Two of a carriage's four track rollers must shift sideways by at least 0.5 mm each way, to take out the play against the guide rod. This part holds such a roller and sets it.

It sits in a 10 mm hole through an 11.5 mm deck, counterbored from above 15 mm wide and 2.3 mm deep. The payload's plate lies flat on the deck, so nothing may stand proud. From below comes an M5 x 16 screw, through the roller (8 mm) and a spacer (2.5 mm) that bears on the deck's underside.

The user turns the part from above with a hand tool while the screw is slack. Tightening the screw must lock the setting. The roller can put about 270 N along the screw and 475 N across it. 6,000 a year, for indoor use.

An M5 thread set 0.75 mm off centre in a round bush gives the roller its shift, with some to spare over 0.5 mm. It is turned in 303 stainless, tapped off centre, and its socket is broached.

The length makes the lock. The head is 2 mm thick and lies 0.3 mm below the deck's face. The bush is 10.7 mm long overall, so it ends 0.5 mm short of the underside. The roller's screw therefore pulls the head down against the spacer and clamps the deck between them, with no lock nut.

The 9.96 mm shank turns freely in its hole. The socket takes a 6 mm key, 2.5 mm deep, and shares the thread's axis. The thread starts 3.5 mm down and is 7.2 mm long. The screw engages 5 mm of it, so its tip never reaches the key.

The model, in CadQuery:

```python
"""Eccentric bush. Shorter than the deck is thick, so that the roller's screw clamps it by its head."""

import math

import cadquery as cq

LEAD_IN = 0.3
BUSH_HEAD_D = 14.5
BUSH_HEAD_T = 2
BUSH_HOLE = 10
BUSH_SINK = 0.3  # the heads lie below the load face, so that the payload bears on the carriage alone
BUSH_D, BUSH_L, BUSH_THROW = BUSH_HOLE - 0.04, 11 - BUSH_SINK, 0.75
BUSH_KEY, BUSH_KEY_DEEP, BUSH_PILOT_DEEP = 6, 2.5, 3.5

bush = (
    cq.Workplane("XY")
    .circle(BUSH_HEAD_D / 2)
    .extrude(-BUSH_HEAD_T)
    .faces("<Z")
    .workplane()
    .circle(BUSH_D / 2)
    .extrude(BUSH_L - BUSH_HEAD_T)
    .edges("<Z or >Z")
    .chamfer(LEAD_IN)
)
bush = (
    bush.faces(">Z")
    .workplane(origin=(BUSH_THROW, 0, 0))
    .cboreHole(5, BUSH_KEY, BUSH_PILOT_DEEP)
)
bush = (
    bush.faces(">Z")
    .workplane(origin=(BUSH_THROW, 0, 0))
    .polygon(6, (BUSH_KEY + 0.06) / math.cos(math.pi / 6))
    .cutBlind(-BUSH_KEY_DEEP)
)

result = bush
```
